The rear wall of a small robot's body carries its four screw drives. Datum: the body's top edge, on its centre line, x across and z up; depth counts from the outer face.

- Lead screws at (±19.5, -19) and (±19.5, -58). Each runs in two 6 x 15 x 5 angular contact bearings and pushes with up to 387 N. A motor adapter's 15 mm spigot enters 6 mm and clamps them; its M3 screws are 15.5 above and below the axis.
- Two 8 mm stage plates at x = ±7.5, from z = -12 to -99, with M3 threads in their ends at -18, -55 and -92.
- Covers round a body 63 wide and 110 high, held by M3 screws.
- A mount with M4 threads at (±12, 24) and (±12, 48), on the inner side, round a tube of 18 mm bore. It carries the 4 kg robot and can pass on 25 N·m.
- An M12 gland and four 3 mm leads.

Five a year.

Bearings and clamping spigot set the thickness: 2 x 5 + 6 = 16 mm of seat, plus a 4 mm floor, makes 20. The floor's bore is 12.6 mm, so the outer rings rest on a shoulder of π/4 x (15² - 12.6²) = 52 mm². At 387 N that is 7 MPa. The adapter's clamping weighs more: at 1 N·m each of its two M3 screws pulls with about 1 / (0.2 x 0.003) = 1,670 N, so the shoulder sees (2 x 1,670 + 387) / 52 = 72 MPa in all. 6061-T6 yields at about 275.

It is milled from 6061-T6 plate in two set-ups, with the four bearing seats bored from the outer face. The inner face has grooves 8.1 mm wide and 1 mm deep that place the stage plates across. In height the 3.4 mm holes of their M3 screws leave 0.2 mm either way, so the plates are set to height from the body's top edge before the screws are tightened. These sit in counterbores 10 mm deep.

Above the body the plate continues as a lug 40 mm wide. Milled down to 10 mm, it sees 25,000 / (40 x 10² / 6) = 38 MPa at its root. Its M4 heads are sunk, on 3.8 mm of floor.

The gland sits at z = -30 between the motors, and the leads pass an 18 x 8 mm slot above it. The covers' M3 threads lie in the edges and are made in a jig.

The part in build123d (millimetres):

```python
"""Rear plate. z = 0 is its outer face, where the motors stand, and z runs inward; y is up, so the brief's heights z are y here."""

import math
from build123d import *

PITCH = {2: 0.4, 2.5: 0.45, 3: 0.5, 4: 0.7, 5: 0.8, 6: 1, 8: 1.25, 10: 1.5}  # ISO metric coarse
CLEARANCE = {2: 2.4, 2.5: 2.9, 3: 3.4, 4: 4.5, 5: 5.5, 6: 6.6, 8: 9, 10: 11}  # ISO 273 medium
COUNTERBORE = {2: 4.2, 2.5: 5, 3: 6, 4: 8, 5: 10, 6: 11, 8: 15}
LEAD_IN = 0.3
THRUST_D = 15
THRUST_SHOULDER = 12.6
BODY_W = 63
BODY_H = 110
REAR_T = 20
LUG_W, LUG_Z, LUG_HOLE, REAR_LUG_T, LUG_SCREW, LUG_SEAT = 40, 36, 18, 10, 12, 3.8
LUG_SCREWS = [(sx * LUG_SCREW, sy * LUG_SCREW) for sx in (-1, 1) for sy in (-1, 1)]
STAGE_X, STAGE_T, STAGE_TOP, STAGE_LOW, STAGE_TONGUE, STAGE_ROWS = 7.5, 8, -12, -99, 1, (-18, -55, -92)
STAGE_SCREWS = [(side * STAGE_X, z) for side in (-1, 1) for z in STAGE_ROWS]
GUIDE_Z = (-77, -38)
SCREW_X = 19.5
SCREW_RISE = 19
SCREW_Z = [z + SCREW_RISE for z in GUIDE_Z]
SCREW_AXES = [(side * SCREW_X, z) for side in (-1, 1) for z in SCREW_Z]
GLAND_THREAD = (12, 1.5)
THRUST_SEAT, GLAND_Z = 16, -30
LEAD_SLOT_Z = -7
LEAD_SLOT_L = 18
LEAD_SLOT_W = 8
ADAPTER_BOLT = 15.5
REAR_EDGE_Z = (-38.5, -80)
BOTTOM_SCREW_X = 22
X, Y, Z = Vector(1, 0, 0), Vector(0, 1, 0), Vector(0, 0, 1)
DOWN = (Align.CENTER, Align.CENTER, Align.MAX)


def facing(point, out, right=None):
    """A place whose z points the way out."""
    return Plane(origin=Vector(point), z_dir=Vector(out), x_dir=right and Vector(right)).location


def level(points, z):
    return [(x, y, z) for x, y in points]


def drill(points, out, d, depth):
    with Locations(*[facing(p, out) for p in points]):
        Cylinder(d / 2, depth, align=DOWN, mode=Mode.SUBTRACT)


def funnel(points, out, mouth, d):
    with Locations(*[facing(p, out) for p in points]):
        Cone(d / 2, mouth / 2, (mouth - d) / 2, align=DOWN, mode=Mode.SUBTRACT)


def tap(points, out, m, depth, blind=True):
    drill(points, out, m, depth)
    if blind:
        drill(points, out, m - PITCH[m], depth + 3 * PITCH[m])


def seat(points, out, d, depth):
    """A fitting bore with its lead-in."""
    drill(points, out, d, depth)
    funnel(points, out, d + 2 * LEAD_IN, d)


def counterbore(points, out, m, sink, depth):
    drill(points, out, CLEARANCE[m], depth)
    drill(points, out, COUNTERBORE[m], sink)


def outline(corners, plane=Plane.XY):
    """A sketch through corners (x, y) or (x, y, radius)."""
    with BuildSketch(plane) as sketch:
        with BuildLine():
            Polyline(*[c[:2] for c in corners], close=True)
        make_face()
        for x, y, radius in (c for c in corners if len(c) > 2):
            fillet(sketch.vertices().sort_by_distance((x, y, 0))[0], radius)
    return sketch.sketch


def oblong(a, b, width, plane=Plane.XY):
    with BuildSketch(plane) as sketch:
        with Locations(((a[0] + b[0]) / 2, (a[1] + b[1]) / 2)):
            SlotCenterToCenter(math.dist(a, b), width, rotation=math.degrees(math.atan2(b[1] - a[1], b[0] - a[0])))
    return sketch.sketch


def end_plate_outline(lug=True):
    a, b, top = BODY_W / 2, LUG_W / 2, LUG_Z + LUG_W / 2
    return outline([(-a, -BODY_H), (a, -BODY_H), (a, 0), *([(b, 0, 5.5), (b, top, 8), (-b, top, 8), (-b, 0, 5.5)] if lug else []), (-a, 0)])


def stage_grooves(z):
    for side in (-1, 1):
        extrude(oblong((side * STAGE_X, STAGE_TOP), (side * STAGE_X, STAGE_LOW), STAGE_T + 0.1, Plane.XY.offset(z)), STAGE_TONGUE, both=True, mode=Mode.SUBTRACT)


def cover_threads(heights, z):
    for side in (-1, 1):
        tap([(side * BODY_W / 2, h, z) for h in heights], side * X, 3, 6)
    tap([(side * BOTTOM_SCREW_X, -BODY_H, z) for side in (-1, 1)], -Y, 3, 6)


ADAPTER_BOLTS = [(x, z + side * ADAPTER_BOLT) for x, z in SCREW_AXES for side in (-1, 1)]


def lead_slot(squeeze=0):
    half = (LEAD_SLOT_L - LEAD_SLOT_W) / 2
    return oblong((-half, LEAD_SLOT_Z), (half, LEAD_SLOT_Z), LEAD_SLOT_W + 2 * squeeze)


with BuildPart() as plate:
    extrude(end_plate_outline(), REAR_LUG_T)
    extrude(end_plate_outline(lug=False), REAR_T)
    stage_grooves(REAR_T)
    seat(level(SCREW_AXES, 0), -Z, THRUST_D, THRUST_SEAT)  # each takes a matched pair of angular contact bearings, back to back
    drill(level(SCREW_AXES, 0), -Z, THRUST_SHOULDER, REAR_T)
    counterbore(level(STAGE_SCREWS, 0), -Z, 3, 10, REAR_T)
    tap(level(ADAPTER_BOLTS, 0), -Z, 3, 7.5)
    drill([(0, GLAND_Z, 0)], -Z, GLAND_THREAD[0], REAR_T)  # M12 x 1.5 gland
    extrude(lead_slot(), REAR_T, mode=Mode.SUBTRACT)
    drill([(0, LUG_Z, 0)], -Z, LUG_HOLE, REAR_LUG_T)
    counterbore([(x, LUG_Z + y, 0) for x, y in LUG_SCREWS], -Z, 4, REAR_LUG_T - LUG_SEAT, REAR_LUG_T)
    cover_threads(REAR_EDGE_Z, REAR_T / 2)

result = plate.part
```
